The front of a telescope's cap has an opening for the light and a sliding dust shutter behind it. Measure from the outer face, rearward; the shutter opens toward +x.

- Light: at least 32 mm clear.
- Shutter: 39 mm wide and 0.8 mm thick, its front at 2.6 mm. Closed, it reaches x = −25.5 at its corners and −18.5 at its middle, and its outer end follows a 66 mm circle. It slides 36.5 mm.
- Its 2 mm peg points forward and moves from x = −16 to 20.5, where it must stop.
- A 60.1 mm plate, 0.6 mm thick, covers the shutter from 3.5 mm on. Four M1.6 × 2 screws at x = ±14, y = ±22.5 hold it.
- A skirt, 64 mm outside and 62.3 mm inside, starts at 3.5 mm and is soldered on.
- 200 a year, outdoors.

This is a round plate with one straight channel, so it is turned from hollow C360 bar and then milled.

The opening is 36 mm. The closed shutter then overlaps its edge by 0.5 mm, and the light has 4 mm to spare. The plate is 66 mm across, so the closed shutter ends flush with its rim, and 3.5 mm thick.

The channel is 39.15 mm wide and 0.9 mm deep, which gives the shutter 0.15 and 0.1 mm of play. It is open at one side, so the cutter and later the shutter enter from there. Its closed end, at x = −25.5, stops the shutter. A 2.5 mm notch in the opening's edge ends at x = 21.5 and catches the open peg.

The screw holes are drilled 2.6 mm deep and leave 0.9 mm of face, so they do not show. Behind the plate a 62.2 mm spigot, 2.5 mm long, centres the skirt. Its 60.5 mm recess takes the cover plate. Three shallow reeds run round the rim.

CAD program (CadQuery, mm):

```python
"""Cap face."""

import cadquery as cq

SEAM = 0.1
SHUTTER_PLAY = 0.15
CAP_D, CAP_T, OPENING, MOULDING_D, MOULDING_H, MOULDING_R = 66, 3.5, 36, 39.5, 0.4, 1
REED_H = 0.2
CAP_REEDS = 3
SKIRT_BORE = 62.3
SPIGOT_L = 2.5
CAP_RECESS = 60.5
SHUTTER_W = 39
SHUTTER_R = 1.5
CHANNEL_H = 0.9
NOSE, LAP, HORNS = 2.5, 0.5, 25.5  # a closed shutter's reach: its nose past the peg and past the opening, its horns past the axis
PEG_D = 2
NOTCH_W = 2.5
PAN_M = 1.6
PAN_PITCH, TAPPED, DRILLED = 0.35, 2, 2.6
CAP_SCREWS = (28, 45, 2, 2)


def boss(d, start, length):
    return cq.Workplane(origin=(0, 0, start)).circle(d / 2).extrude(length)


def corner(d, z):
    """The circular edge of diameter d at z."""
    return lambda e: e.geomType() == "CIRCLE" and abs(2 * e.radius() - d) + abs(e.Center().z - z) < 1e-4


def reeds(d, start, width, count):
    """A rim of shallow beads."""
    root, pitch = d / 2 - REED_H, width / count
    section = cq.Workplane("XZ").moveTo(root, start)
    for k in range(count):
        section = section.threePointArc((d / 2, start + pitch * (k + 0.5)), (root, start + pitch * (k + 1)))
    return section.lineTo(0, start + width).lineTo(0, start).close().revolve(360, (0, 0, 0), (0, 1, 0))


def peg_x(opening):
    """Where the peg of a closed shutter stands, with room for a fingernail behind it."""
    return NOSE - LAP - opening / 2


def stroke(opening):
    """How far a shutter slides until its nose is clear of the opening."""
    return opening + LAP


def notch_x(opening):
    """The centre of the notch that stops the peg of an open shutter."""
    return peg_x(opening) + stroke(opening) + (PEG_D - NOTCH_W) / 2


def channel(body, opening, width, horns, back, screws):
    """The shutter's way out through the side, the notch for its peg and the tapped holes for its plate."""
    way = (
        cq.Workplane(origin=(-horns, 0, back - CHANNEL_H))
        .box(CAP_D, width + SHUTTER_PLAY, CHANNEL_H + SPIGOT_L, centered=(False, True, False))
        .edges("|Z")
        .fillet(SHUTTER_R)
    )
    notch = (
        cq.Workplane(origin=(notch_x(opening) / 2, 0, 0))
        .slot2D(notch_x(opening) + NOTCH_W, NOTCH_W)
        .extrude(back)
    )
    return (
        body.cut(way)
        .cut(notch)
        .copyWorkplane(cq.Workplane(origin=(0, 0, back)))
        .rarray(*screws)
        .cboreHole(PAN_M - PAN_PITCH, PAN_M, TAPPED, DRILLED)
    )


milled = True

skirt = boss(SKIRT_BORE - SEAM, CAP_T, SPIGOT_L).cut(boss(CAP_RECESS, CAP_T, SPIGOT_L))
body = (
    reeds(CAP_D, 0, CAP_T, CAP_REEDS)
    .union(skirt)
    .cut(boss(OPENING, 0, CAP_T))
    .cut(boss(MOULDING_D, 0, MOULDING_H))
    .edges()
    .filter(corner(OPENING, MOULDING_H))
    .fillet(MOULDING_R)
)
if milled:
    body = channel(body, OPENING, SHUTTER_W, HORNS, CAP_T, CAP_SCREWS)

result = body
```
